- Job: closes the gap between an antenna's dome and its base on a mower's back, and presses the O-ring that seals the dome. It goes on last, from above, and stays on.
- Datum: the antenna's axis; z from the ground, mm.
- Base: ASA cup, rim at z 262, radius 61.5 to 64.
- Dome: radius 54.5 above a flange of radius 56.7, which lies from z 271.3 to 273.5.
- O-ring: cord 3, stretched round the dome on that flange, middle at z 275; to be squeezed by about a sixth.
- Camera hood ahead: reaches z 260 at 75 from the axis.
- Load: someone lifts the 15 kg mower by the cap, 150 N.
- Sun, rain, hose. No metal near the antenna.
- 20,000 a year.

Metal is ruled out and the base is ASA, so the ring is moulded in ASA too and welded to the base by ultrasound. It lands on the rim at z 262, and a tongue 1.4 mm wide reaches 2 mm down inside the cup to centre it.

The bore's radius of 57 leaves 2.5 mm for the 3 mm cord, a squeeze of one sixth. It ends 0.9 mm above the dome's flange, which the wider mouth below clears by 0.6 mm. Since the ring slides over the O-ring, the bore opens downward at 20 degrees to a radius of 58.2, wider than the ring's 57.5, so the cord isn't cut.

Outside, a sloping roof sheds water to a skirt of radius 75 that ends at z 261.5, just above the hood. Fingers will take hold there. 150 N at 11 mm beyond the weld, shared by half the circumference, bends the roof with about 9 MPa. The same 1650 N mm bends the weld, which is 1.9 mm wide and 196 mm long on that half: 1650 / (196 × 1.9² / 6) = 14 MPa, to which the pull adds 0.4. That is a third of the 45 MPa or so that solid ASA bears, and makes the weld the weak spot.

That sum counts on a weld over the full width, but the cup's rim is flat, and ultrasound melts two flat faces only in patches. So the ring's face at z 262 has a pointed ridge all round, 0.5 mm high and 1 mm wide at its foot, at radius 62.5. It melts first, and its section of 0.25 mm² is enough for a film 0.13 mm thick over the whole 1.9 mm. The ring may end higher by that film, where the bore still presses on the O-ring's middle. The first welded caps are to be pulled at the skirt until they break.

The model, in OpenSCAD:

```openscad
// Cap ring.

$fn = 180;

COVE = 1.5;
NECK_R = 64;
CAP_R = 75;
CAP_RIM = 261.5;

CAP_BORE = 57;
CAP_LEAD = [274.4, 271];  // the bore's lead-in for the O-ring, from z to z, to ISO 3601-2
CAP_LEAD_ANGLE = 20;
WELD_R = 62.5;  // the pointed ridge that ultrasound melts into the cup's rim: its radius
WELD_RIDGE = 0.5;  // its height, which is also half its foot

mouth = CAP_BORE + (CAP_LEAD[0] - CAP_LEAD[1]) * tan(CAP_LEAD_ANGLE);

ARC_STEPS = 12;

function xy(p) = [p[0], p[1]];
function unit(v) = v / norm(v);

// The points of an arc of radius r in the corner at here, between directions a and b.
function arc(here, a, b, r) =
    let (
        turn = atan2(cross(a, b), a * b),
        start = here - a * (r * tan(abs(turn) / 2)),
        spoke = [a[1], -a[0]] * (r * sign(turn)),
        centre = start - spoke
    )
    [for (k = [0 : ARC_STEPS])
        let (t = turn * k / ARC_STEPS)
        centre + [spoke[0] * cos(t) - spoke[1] * sin(t),
                  spoke[0] * sin(t) + spoke[1] * cos(t)]];

// A closed outline through corners [x, y, radius]; the radius is optional.
function outline(points) =
    let (n = len(points))
    [for (k = [0 : n - 1])
        let (
            here = xy(points[k]),
            a = unit(here - xy(points[(k + n - 1) % n])),
            b = unit(xy(points[(k + 1) % n]) - here)
        )
        each (len(points[k]) < 3 ? [here] : arc(here, a, b, points[k][2]))];

// A solid of revolution about z, from corners [radius, z].
module turned(profile) {
    rotate_extrude()
        polygon(outline(profile));
}

module ring() {
    turned([
        [CAP_R, CAP_RIM],
        [CAP_R - 0.2, 269, 1.5],
        [CAP_BORE - 0.02, 275.5],
        [CAP_BORE, CAP_LEAD[0], 1.5],
        [mouth, CAP_LEAD[1], 1],
        [59.7, 270, COVE],
        [59.9, 260],
        [61.3, 260],
        [61.35, 262],
        [WELD_R - WELD_RIDGE, 262],
        [WELD_R, 262 - WELD_RIDGE],
        [WELD_R + WELD_RIDGE, 262],
        [NECK_R - 0.6, 262],
        [NECK_R - 0.4, 270.6, 1.2],
        [CAP_R - 2.5, 267.4, 1.2],
        [CAP_R - 2.4, CAP_RIM]
    ]);
}

ring();
```
